A flap inside a robot vacuum's dust bin must let dirt in while the fan runs, and hold the dust back when the bin is carried to the waste. The inlet in the bin's front wall is 100 mm wide and 14 high. The flap's hinge line is level, 3.4 mm above the inlet's top edge and 2.2 behind the wall's inner face; 20 mm further down, the wall is 2.0 in front of that line. Two prongs, at the hinge line 1.6 mm thick with inner faces 106.6 mm apart, each offer a 2.9 mm seat that is entered from above through a 2.4 mm neck. A cover lies 2 mm above the hinge line. Suction is up to 2,000 Pa, and the flap should open by 70 degrees. Yearly number: 200,000.

The flap has to be light, so that the air lifts it easily. I mould it in ABS as a plate 105 mm wide, 20 high and 1.3 thick, of 2.9 g; with the rod on its top edge the flap weighs 3.5 g. It covers the inlet with 2.5 mm to spare at each side and at the bottom. The rod lies on the hinge line, so only the plate's weight counts: holding it at 70 degrees takes 0.028 N × 9.0 mm = 0.25 N mm, or about 12 Pa on the plate.

A rod of 2.7 mm runs along the whole top edge. It stiffens the plate, and its ends are the trunnions, which reach 3 mm past the plate and snap through the 2.4 mm necks. They turn freely in the 2.9 mm seats.

The plate sits ahead of the hinge line, with its face 0.1 to 0.3 mm from the wall when shut. The price is that its weight lies 1.25 mm in front of the hinge, so an empty bin's flap hangs up to 7 degrees ajar. Dust leaning on it pushes it shut.

The part in CadQuery (millimetres):

```python
"""Bin flap. About its trunnions."""

import cadquery as cq

FLAP_X = 53
TRUNNION_D = 2.7

# sketches in y, z; drawn out along x
plate = (
    cq.Workplane("YZ", origin=(-FLAP_X + 0.5, 0, 0))
    .polyline([(0, 0), (0, -1.5), (0.6, -1.5), (0.6, -20), (1.9, -20), (1.9, 0)])
    .close()
    .extrude(2 * (FLAP_X - 0.5))
)
trunnions = (
    cq.Workplane("YZ", origin=(-FLAP_X - 2.5, 0, 0))
    .circle(TRUNNION_D / 2)
    .extrude(2 * (FLAP_X + 2.5))
)
flap = plate.union(trunnions)

result = flap
```
